A robot vacuum's suction riser opens in its underside, 8 mm above the floor. That is too high to draw dirt well. Design a piece that carries the opening down toward the floor, yet lets the robot cross 6 mm thresholds without catching.

Datum: centre of the riser's mouth, on the underside; y is forward.
- Riser: 66 × 5.4 mm, the long side across the robot, passing about 2 l/s
- Fixing place: a blind pocket in the base, 66 mm across, from y = 4.3 to 10.3, over 30 mm deep, with 1.5 mm corners; it narrows upward by 0.6° a side
- Behind: a floor wiper, 72 mm wide, up to y = −6.6, its edge 1 mm above the floor
- Ahead: the battery door, from y = 12.0, which must still open

The piece should push in from below and come out for cleaning, without tools. It meets sand, hair and damp crumbs. We build 100,000 robots a year.

A rigid mouth low enough to work would strike every threshold, so this one is soft. It is moulded in TPE and folds.

The skirt hangs from the underside to 3.5 mm above the floor, with walls 1.2 mm thick at the top. Its passage is 66.6 × 5.4 mm. Air enters freely at the front and the ends, through (66.6 + 2 × 5.4) × 3.5 = 271 mm². The wiper, 2.7 mm behind, shuts off most of the rear: about 72 × 1 = 72 mm² is open under it, and 2 × 2.7 × 8 = 43 mm² round its ends. That makes 386 mm², just more than the riser's 356 mm², so the nozzle does not throttle the air.

A plug beside the skirt holds it. It is 8 mm tall and 0.15 mm larger than the pocket on each side, so it grips by squeeze alone, and its last millimetre tapers to find the way in. It is hollow, with walls of about 1.35 mm, which lets it yield to a thumb and keeps the moulding even.

A 1.2 mm plate joins skirt and plug and covers the wall between riser and pocket. It ends at y = 11.3, clear of the battery door, with a sloping front edge that rides over small steps.

The model, in build123d:

```python
"""Inlet nozzle. A soft skirt carries the riser down to the floor, and folds over thresholds; its plug is pressed into the base.

z = 0 is the floor, and the centre of the riser's mouth is at y = 56.2, z = 8.
"""

from build123d import *

THIN = 1.6  # the base's wall between riser and pocket
RIB = 1.2
DRAFT = 0.6  # degrees
R_BODY = 150
Z_UNDER = 8  # ground clearance
DUCT_W = 66
INLET_Y, Z_NOZZLE = (53.5, 58.9), 3.5
NOZZLE_SEAT, NOZZLE_PLUG = (INLET_Y[1] + THIN, 66.5), 8


def outline(*corners):
    """A polygon; a corner's third number rounds it."""
    with BuildSketch() as sketch:
        Polygon(*[corner[:2] for corner in corners], align=None)
        for x, y, *radius in corners:
            if any(radius):
                fillet(sketch.vertices().sort_by_distance((x, y, 0))[0], radius[0])
    return sketch.sketch


def rect(x0, x1, y0, y1, r=0):
    return outline((x0, y0, r), (x1, y0, r), (x1, y1, r), (x0, y1, r))


def prism(sketch, z0, z1, draft=0, on=Plane.XY):
    """The sketch, true to size at z0, extruded to z1. A positive draft narrows it on the way."""
    solids = []
    for face in [f for one in (sketch if isinstance(sketch, list) else [sketch]) for f in one.faces()]:
        solid = Solid.extrude(Pos(0, 0, z0) * face, (0, 0, z1 - z0))
        if draft:
            sides = [side for side in solid.faces() if abs(side.normal_at().Z) < 0.5]
            solid = solid.draft(sides, Plane((0, 0, z0), z_dir=(0, 0, z1 - z0)), draft)
        solids.append(on.location * solid)
    return Part(solids)


def across(*corners, x=R_BODY + 10):
    """An outline in (y, z), extruded to both sides."""
    return prism(outline(*corners), -x, x, on=Plane.YZ)


def attach(shape, pair=False, mode=Mode.ADD):
    """Adds a feature to the piece in hand; pair: on the left as well."""
    solids = [s for one in (shape if isinstance(shape, list) else [shape]) for s in one.solids()]
    add(solids + [s.mirror(Plane.YZ) for s in solids if pair], mode=mode)


def remove(shape, pair=False):
    attach(shape, pair, Mode.SUBTRACT)


def pad(sketch, z0, z1, draft=0, on=Plane.XY, pair=False):
    attach(prism(sketch, z0, z1, draft, on), pair)


def pocket(sketch, z0, z1, draft=0, on=Plane.XY, pair=False):
    remove(prism(sketch, z0, z1, draft, on), pair)


def nozzle_seat(grow=0):
    return rect(-DUCT_W / 2 - grow, DUCT_W / 2 + grow, NOZZLE_SEAT[0] - grow, NOZZLE_SEAT[1] + grow, 1.5 + grow)


x, (y0, y1), y_front = DUCT_W / 2 + 0.3, INLET_Y, NOZZLE_SEAT[1] + 1
with BuildPart() as nozzle:
    pad(rect(-x - RIB, x + RIB, y0 - RIB, y1 + RIB, 1.5), Z_UNDER, Z_NOZZLE, 2)
    attach(across((y1, Z_UNDER), (y_front, Z_UNDER), (y_front - 2.5, Z_UNDER - RIB), (y1, Z_UNDER - RIB)) & prism(rect(-x - 0.6, x + 0.6, 0, R_BODY), Z_UNDER, Z_NOZZLE, 2))
    pocket(rect(-x, x, y0, y1, 0.5), Z_UNDER, Z_NOZZLE, -1)
    pad(nozzle_seat(0.15), Z_UNDER, Z_UNDER + NOZZLE_PLUG - 1, DRAFT)
    pad(nozzle_seat(0.05), Z_UNDER + NOZZLE_PLUG - 1, Z_UNDER + NOZZLE_PLUG, 20)
    pocket(nozzle_seat(-RIB), Z_UNDER + NOZZLE_PLUG, Z_UNDER + 0.2, DRAFT)

result = nozzle.part
```
